In a servo's gear train, this pinion drives the brass output wheel (20 teeth, module 0.8, shift -0.05) at 12:20 from a fixed 2 mm pin 13.0 mm away, and has to pass 1.27 N m when the output stalls. Heights run up the pin from the top of the gear below: the output wheel lies from -0.3 to 3.7 mm, a steel wheel 2.0 mm thick and 16.8 mm across its tooth roots, with a ground bore of 7.000 to 7.009 mm chamfered 0.15 mm at each mouth, must be fixed to the pinion from 4.2 mm up, and the ceiling is at 6.45 mm. A 10 mm bell turns alongside up to 3.75 mm, its axis 11.05 mm from the pin. It runs in grease at about 86 rpm; the shop can't grind bores under 3 mm, and makes 50,000 a year.

Twelve teeth face the output wheel's twenty, so each works more often than its mate. The pinion is therefore case-hardened steel, hobbed from a turned blank. A shift of +0.3 avoids undercut at 12 teeth. The tips are 11.6 mm across and pass the bell by 0.25 mm.

The wheel sits on a ground hub of 7.03 mm, against the ends of the teeth. With the hub to h6, at least 0.012 mm of interference is left. That gives about 138 MPa, and with friction of 0.1 it slips at 0.1 × 138 × (π × 7 × 1.7) × 3.5 = 1,800 N mm, against the 1,270 needed. No key or knurl disturbs the wheel's centring.

The hub is 2.15 mm long, so it stands 0.15 mm above the wheel and takes the thrust at the ceiling.

The 2.025 mm bore is too small to grind here. It is reamed before hardening, with room for it to move.

The model, in FreeCAD:

```python
"""Third pinion. It stands in the product with its hub upward: z = 0 is the hub's end, 6.35 mm up the pin, and z runs down from there.
The levels named _Z count from the servo's lowest point, 22.95 mm below the top of the gear below."""

import math
import FreeCAD as App
import Part
from FreeCAD import Vector

LEAD_IN = 0.3
PRESSURE_ANGLE = 20
THIRD_PINION = dict(module=0.8, teeth=12, shift=0.3, topping=0.05, backlash=0.012)


def tip_radius(gear):
    return gear["module"] * (gear["teeth"] / 2 + 1 + gear["shift"] - gear["topping"])


def root_radius(gear):
    return gear["module"] * (gear["teeth"] / 2 - 1.25 + gear["shift"])


DECK_Z = 19.4
END_PLAY = 0.2
WHEEL_CLEARANCE = 0.2
THRUST_GAP = 0.05
THRUST_RISE = 0.15
GEAR_GAP = END_PLAY + WHEEL_CLEARANCE
FIRST_FACE, SECOND_FACE, THIRD_FACE, OUTPUT_FACE, OUTPUT_WHEEL_Z = 1.0, 1.5, 2.0, 4.0, 22.65
FIRST_WHEEL_Z = DECK_Z + WHEEL_CLEARANCE + THRUST_GAP
SECOND_WHEEL_Z = FIRST_WHEEL_Z + FIRST_FACE + GEAR_GAP
THIRD_PINION_Z = SECOND_WHEEL_Z + SECOND_FACE + GEAR_GAP + THRUST_GAP
THIRD_WHEEL_Z = OUTPUT_WHEEL_Z + OUTPUT_FACE + GEAR_GAP + 2 * THRUST_GAP
THIRD_TOP_Z = THIRD_WHEEL_Z + THIRD_FACE + THRUST_RISE
THIRD_BORE = 2.025
BORE_CHAMFER = 0.15
THIRD_PRESS = 0.03
THIRD_HUB = 7.0
THIRD_HUB_LENGTH, THIRD_PINION_LENGTH = THIRD_TOP_Z - THIRD_WHEEL_Z, THIRD_TOP_Z - THIRD_PINION_Z


def gear_outline(gear):
    """Involute spur teeth, one of them centred on +x."""
    module, teeth = gear["module"], gear["teeth"]
    pressure = math.radians(PRESSURE_ANGLE)
    pitch, root, tip = module * teeth / 2, root_radius(gear), tip_radius(gear)
    base = pitch * math.cos(pressure)
    thickness = module * (math.pi / 2 + 2 * gear["shift"] * math.tan(pressure)) - gear["backlash"]

    def polar(radius, angle):
        return Vector(radius * math.cos(angle), radius * math.sin(angle), 0)

    def point(radius, side, turn=0.0):
        roll = math.acos(min(base / radius, 1))
        angle = turn + side * (thickness / (2 * pitch) + math.tan(pressure) - pressure - math.tan(roll) + roll)
        return polar(radius, angle)

    start = max(base, root)

    def flank(side, turn):
        curve = Part.BSplineCurve()
        curve.interpolate([point(start + (tip - start) * (k / 5) ** 1.5, side, turn) for k in range(6)])
        return curve.toShape()

    edges = []
    step = 2 * math.pi / teeth
    for k in range(teeth):
        turn = k * step
        if root < base:
            edges.append(Part.LineSegment(point(root, -1, turn), point(base, -1, turn)).toShape())
        edges.append(flank(-1, turn))
        edges.append(Part.Arc(point(tip, -1, turn), polar(tip, turn), point(tip, 1, turn)).toShape())
        edges.append(flank(1, turn))
        if root < base:
            edges.append(Part.LineSegment(point(base, 1, turn), point(root, 1, turn)).toShape())
        edges.append(Part.Arc(point(root, 1, turn), polar(root, turn + step / 2), point(root, -1, turn + step)).toShape())
    return Part.Face(Part.Wire(edges))


def chamfered_bore(diameter, z0, z1, lead=BORE_CHAMFER):
    """A bore with a lead-in at each mouth."""
    radius = diameter / 2
    lower = Part.makeCone(radius + lead, radius, lead, Vector(0, 0, z0))
    middle = Part.makeCylinder(radius, z1 - z0 - 2 * lead, Vector(0, 0, z0 + lead))
    upper = Part.makeCone(radius, radius + lead, lead, Vector(0, 0, z1 - lead))
    return middle.multiFuse([lower, upper]).removeSplitter()


gear = THIRD_PINION
bore = THIRD_BORE
hub = THIRD_HUB + THIRD_PRESS
hub_length = THIRD_HUB_LENGTH
length = THIRD_PINION_LENGTH
lead = LEAD_IN

part = Part.makeCylinder(hub / 2, hub_length)
part = part.makeChamfer(lead, [e for e in part.Edges if e.BoundBox.ZMax < 0.01])
teeth = gear_outline(gear).extrude(Vector(0, 0, length - hub_length))
teeth.translate(Vector(0, 0, hub_length))
part = part.fuse(teeth).removeSplitter()
part = part.cut(chamfered_bore(bore, 0, length))

result = part
Part.show(result)
```
